Two wheels carry the front of a foam sprayer's tank. They turn on this fixed piece, which runs across beneath the tank. Distances are from its middle, the same on both sides.

- Two stainless 304 brackets, 5 mm thick, their outer faces at 182 mm, with 18 mm holes. The piece is pushed in from one side and must not turn in them.
- Each wheel has two sealed bearings, bore 17 mm. Their outermost faces lie at 199 and 235 mm, and the wheel must be kept there but come off for service.
- Wheel load 300 N at 217 mm, and 1,200 N when a wheel drops off a sill.
- Nothing may pass 350 mm, for a doorway.
- Hosed down daily with mild cleaners.
- 1,500 needed a year.

The worst bending is at the bracket: 1,200 N x 35 mm = 42 Nm. On a 17.46 mm bar that gives 80 MPa, well below the 205 MPa proof stress of stainless 304, which also welds to the brackets and doesn't rust.

Bar of 11/16 inch, 17.46 mm, slides through both 18 mm holes in one piece. The last 60 mm at each end is ground to 17 mm for the bearings, so they pass on freely and only the journals need a fine tolerance.

Four grooves, 16.2 mm in diameter and 1.1 mm wide, take standard 17 x 1 circlips on either side of each wheel. Their inner faces lie at 199 and 235 mm, right against the bearings. At the inner groove the same knock gives about 55 MPa, so the groove is not the weak point. The bar is 510 mm long, its ends chamfered 0.5 mm.

The model, in CadQuery:

```python
"""Axle."""

import cadquery as cq

BREAK = 0.5  # chamfer on turned edges
WHEEL_X = 217
AXLE_D = 17
AXLE_L = 510
AXLE_BAR = 17.46
JOURNAL_L = 60
HUB_W = 36
CLIP_GROOVE = 16.2
CLIP_SLOT = 1.1
CLIP_X = [WHEEL_X + side * (HUB_W + CLIP_SLOT) / 2 for side in (-1, 1)]


axle = (
    cq.Workplane("XY")
    .circle(AXLE_D / 2)
    .extrude(AXLE_L / 2, both=True)
    .edges("%CIRCLE")
    .chamfer(BREAK)
)
bar = cq.Workplane("XY").circle(AXLE_BAR / 2).extrude(AXLE_L / 2 - JOURNAL_L, both=True)
axle = axle.union(bar)

for x in CLIP_X:
    for side in (-1, 1):
        groove = (
            cq.Workplane("XY", origin=(0, 0, side * x - CLIP_SLOT / 2))
            .circle(AXLE_BAR / 2)
            .circle(CLIP_GROOVE / 2)
            .extrude(CLIP_SLOT)
        )
        axle = axle.cut(groove)

result = axle
```
